A free-standing frame holds reels of thin wire beside a bench machine, and two of these feet carry it. Take the middle of the foot's length, at bench level, as datum. A 40 x 40 mm upright stands on the foot there, with its underside 40 mm up. Two corner brackets hold it, with M6 screws on the centreline of the foot's top at 44 mm either side. A 40 x 40 tie butts against the inner side at the middle, and its bracket has one M6 screw at +44 mm, 20 mm up. The loaded frame weighs about 8 kg, with its centre up to 15 mm from the uprights toward the machine. Wire is drawn that way, along the feet, with up to 10 N at 400 mm height. There is 400 mm of bench along each foot, and we need 400 feet a year.

Tipping sets the length. At 360 mm the toe lies 180 mm from the upright, or 165 mm from the worst centre of mass. The frame then stands until 78 N × 165 / 400 = 32 N, three times the expected pull, which leaves a reserve for snags, and it fits the 400 mm of bench.

I saw it from standard 40 x 40 profile in 6063-T6, which matches the upright and the tie. All four sides have a slot with an 8.2 mm mouth between lips 4.5 mm thick. Slot nuts can therefore take the bracket screws on the top and the inner side with no drilling or tapping, and the upright can be shifted to line up before tightening. The same bar serves either end of the frame.

After sawing, only the ends need work: their edges are broken by 0.3 mm, since hands meet them.

CAD program (CadQuery, mm):

```python
"""Stand foot, drawn along z from one end, with y up. The brief's datum, mid-length at bench level, is at (0, -20, 180)."""

import cadquery as cq

EDGE_BREAK = 0.3  # on the edges of the sawn ends, brushed
PROFILE = 40
STAND_FOOT = 360
SLOT_LIP = 4.5


def mirrored(half):
    """A whole outline from its right half."""
    return half + [(-x, y) for x, y in reversed(half)]


length = STAND_FOOT

half, lip = PROFILE / 2, PROFILE / 2 - SLOT_LIP
groove = (
    cq.Workplane("XY")
    .polyline(mirrored([(5.5, 7), (10, 11.5), (10, lip), (4.1, lip), (4.1, half + 1)]))
    .close()
    .extrude(length)
)

bar = cq.Workplane("XY").rect(PROFILE, PROFILE).extrude(length).edges("|Z").fillet(1.5)
for angle in (0, 90, 180, 270):
    bar = bar.cut(groove.rotate((0, 0, 0), (0, 0, 1), angle))

bar = (
    bar.faces(">Z")
    .workplane(origin=(0, 0, length))
    .hole(2 * 3.4)
    .rarray(30, 30, 2, 2)
    .hole(2 * 3.2)
)
bar = bar.faces("<Z or >Z").edges().chamfer(EDGE_BREAK)

result = bar
```
